We need the body of a horizontal ball-screw slide, 1,110 mm long, for a laser welder built 120 times a year. Lengths are from the motor end, heights from the underside. Two 20 mm rails run 108 mm apart, and the screw lies midway between them at 34 mm height. The body stands on two steel caps, from 25 to 350 mm and from 640 to 965 mm; their M8 threads are at 105, 315, 675 and 885 mm, 22 mm either side of centre, with a 6 mm dowel on centre at 210 mm and a 6 mm diamond pin on centre at 780 mm. The carriage brings 640 N of weight and tipping moments of 70 N m across the rails and 55 N m along them. It passes over the side walls at 70 mm height. The rails' M5 screws are 60 mm apart, from 118 to 1,078 mm. The screw's bearing block sits on the rail seats from 60 to 86 mm, with M5 screws at 66.5 and 79.5 mm in line with the rails, and 5 mm pins at 73 mm, 59 mm either side of centre. The motor plate has M4 screws at 5 and 35 mm height, 43 mm either side. The end plate, which carries buffers for the carriage, has M4 screws at 5 mm height, 43 mm either side, and M5 at 35 mm height, 43 and 68 mm either side. Both plates have 5 mm pins at 35 mm height, 55.5 mm either side. Position switches must be adjustable along one side. The shop is dusty.

A constant section 1,110 mm long, 133 m of it a year, suits an extrusion: 6063-T6, 170 mm wide. It has a hollow seat under each rail and a 64 mm channel between them for the screw. The side walls rise to 68 mm to shield the guides, and a T-slot in each side takes M4 nuts for the switches.

The hollow seats save weight where metal does little, yet keep 10 mm under the rails for M5 threads. The section's second moment is about 0.89 x 10⁶ mm⁴. Over the 360 mm between the inner bolts, 640 N bends it 640 x 360³ / (48 x 69,000 x 0.89 x 10⁶) = 0.01 mm, and the 55 N m turns it by 55,000 x 360 / (12 x 69,000 x 0.89 x 10⁶) = 0.00003 rad. The 70 N m matters more: it puts 70,000 / 108 = 650 N on one rail and takes as much off the other. If each half of the section bent alone, that would be 650 x 360³ / (48 x 69,000 x 0.445 x 10⁶) = 0.02 mm, down on one side and up on the other, a tilt of about 0.0004 rad. The floor and the closed hollows make it less.

An extrusion isn't straight enough for rails. So the seats, a 2 mm datum edge beside each and the ends are milled in one set-up. The M8 screws and dowels pass through the channel's 6 mm floor, where a key can reach them.

The part in CadQuery (millimetres):

```python
"""X base."""

import cadquery as cq

POST_X = (-310, 390)
FLOOR_W = 6
WEB = 4
SLAB = 10
DATUM = 2
SLOT_MOUTH, SLOT_LIP, SLOT_W, SLOT_D = 4.4, 2, 7.4, 7.6  # T-slot for M4 nuts
GROOVE, SIDE_GROOVE = (2, 0.8), 10
RAIL_PITCH, RAIL_END, RAIL_START = 60, 20, 86
BLOCK_U = (60, 86)
BASE_BOLTS = 44
DOWEL = (6, 16)  # ISO 2338 m6, in H7 holes right through the channel's floor
PIN = (5, 12)  # ISO 2338 m6, in blind H7 holes; they put motor, bearings and nut of a slide on one line
# size 170: HGR20 rails
HALF, WALL, LIP, SEAT, CHANNEL = 85, 68, 5, 40, 32
SLOT, GROOVES, RAIL_V, END_V = 29, (40, 66), 54, (43, 68)
RAIL, RAIL_M = 20, 5
LENGTH = 1110
X_START, CAP_BOLTS = -455, (-40, 170)
PITCH = {4: 0.7, 5: 0.8}  # ISO 261
CLEARANCE = {8: 9}  # ISO 273
SIDES = (-1, 1)


def mid(span):
    return (span[0] + span[1]) / 2


def mirrored(half):
    """A whole outline from its right half."""
    return half + [(-v, w) for v, w in reversed(half)]


def tapped(work, points, m, depth):
    """Blind threads, drilled three pitches deeper."""
    work = work.pushPoints(points).hole(m, depth)
    return work.pushPoints(points).hole(round(m - PITCH[m], 1), depth + 3 * PITCH[m])


def seats(work, points, d, depth, lead_in=0.5):
    """Fitting bores with a lead-in chamfer."""
    return work.pushPoints(points).cskHole(d, d + 2 * lead_in, 90, depth)


def base_section():
    """Outline of a slide's extrusion and its rounded corners."""
    datum = RAIL_V + RAIL / 2
    grooves = [p for v in GROOVES for p in ((v - GROOVE[0] / 2, 0), (v, GROOVE[1]), (v + GROOVE[0] / 2, 0))]
    slot = [
        (HALF, -SLOT_MOUTH / 2),
        (HALF - SLOT_LIP, -SLOT_MOUTH / 2),
        (HALF - SLOT_LIP, -SLOT_W / 2),
        (HALF - SLOT_D, -SLOT_W / 2),
    ]
    slot = [(v, SLOT + w) for v, w in slot] + [(v, SLOT - w) for v, w in reversed(slot)]
    line = WALL - SIDE_GROOVE
    slot += [(HALF, line - GROOVE[0] / 2), (HALF - GROOVE[1], line), (HALF, line + GROOVE[0] / 2)]
    lip = [(HALF, WALL), (HALF - LIP, WALL), (HALF - LIP, SEAT + DATUM)]
    half = [*grooves, (HALF, 0), *slot, *lip, (datum, SEAT + DATUM), (datum, SEAT), (CHANNEL, SEAT), (CHANNEL, FLOOR_W)]
    return mirrored(half), [(HALF, 0), *lip, (CHANNEL, FLOOR_W)]


section, rounded = base_section()
base = (
    cq.Workplane("YZ").polyline(section).close().extrude(LENGTH)
    .edges("|X")
    .filter(lambda e: any(abs(abs(e.Center().y) - v) < 1e-3 and abs(e.Center().z - w) < 1e-3 for v, w in rounded))
    .fillet(1)
)

v0, boss, v1, top = CHANNEL + WEB, CHANNEL + 16, HALF - SLOT_D - 3, SEAT - SLAB
void = (
    cq.Workplane("YZ")
    .polyline([(v0, SLAB), (boss, SLAB), (boss, WEB), (v1, WEB), (v1, top), (v0, top)]).close()
    .extrude(LENGTH)
    .edges("|X").fillet(2)
)
base = base.cut(void).cut(void.mirror("XZ"))

# rail seats
count = (LENGTH - RAIL_START - 2 * RAIL_END) // RAIL_PITCH + 1
rail_holes = [mid((RAIL_START, LENGTH)) + RAIL_PITCH * (k - (count - 1) / 2) for k in range(count)]
block_screws = [mid(BLOCK_U) + s * 13 / 2 for s in SIDES]
block_pins = [(mid(BLOCK_U), s * (RAIL_V + RAIL / 2 - PIN[0])) for s in SIDES]
base = (
    base.copyWorkplane(cq.Workplane("XY", origin=(0, 0, SEAT)))
    .pushPoints([(u, s * RAIL_V) for u in rail_holes + block_screws for s in SIDES])
    .hole(RAIL_M, SLAB)
)
base = seats(base, block_pins, PIN[0], PIN[1] / 2)

# ends
low_screws = [(s * END_V[0], SLAB / 2) for s in SIDES]
# Four M5 take the pull of a blow on the end plate's buffers.
high_screws = [(s * v, SEAT - SLAB / 2) for v in END_V for s in SIDES]
end_pins = [(s * mid(END_V), SEAT - SLAB / 2) for s in SIDES]

motor_end = cq.Plane(origin=(0, 0, 0), xDir=(0, -1, 0), normal=(-1, 0, 0))
base = base.copyWorkplane(cq.Workplane(motor_end))
base = tapped(base, low_screws + high_screws[:2], 4, 12)
base = seats(base, end_pins, PIN[0], PIN[1] / 2)

base = base.copyWorkplane(cq.Workplane("YZ", origin=(LENGTH, 0, 0)))
base = tapped(base, low_screws, 4, 12)
base = tapped(base, high_screws, 5, 12)
base = seats(base, end_pins, PIN[0], PIN[1] / 2)

# channel floor
posts = list(zip(POST_X, (1, -1)))
cap_dowels = [(x + s * mid(CAP_BOLTS) - X_START, 0) for x, s in posts]
base_screws = [(x + s * b - X_START, t * BASE_BOLTS / 2) for x, s in posts for b in CAP_BOLTS for t in SIDES]
base = base.copyWorkplane(cq.Workplane("XY", origin=(0, 0, FLOOR_W)))
base = seats(base, cap_dowels, DOWEL[0], FLOOR_W)
base = base.pushPoints(base_screws).hole(CLEARANCE[8], FLOOR_W)

result = base
```
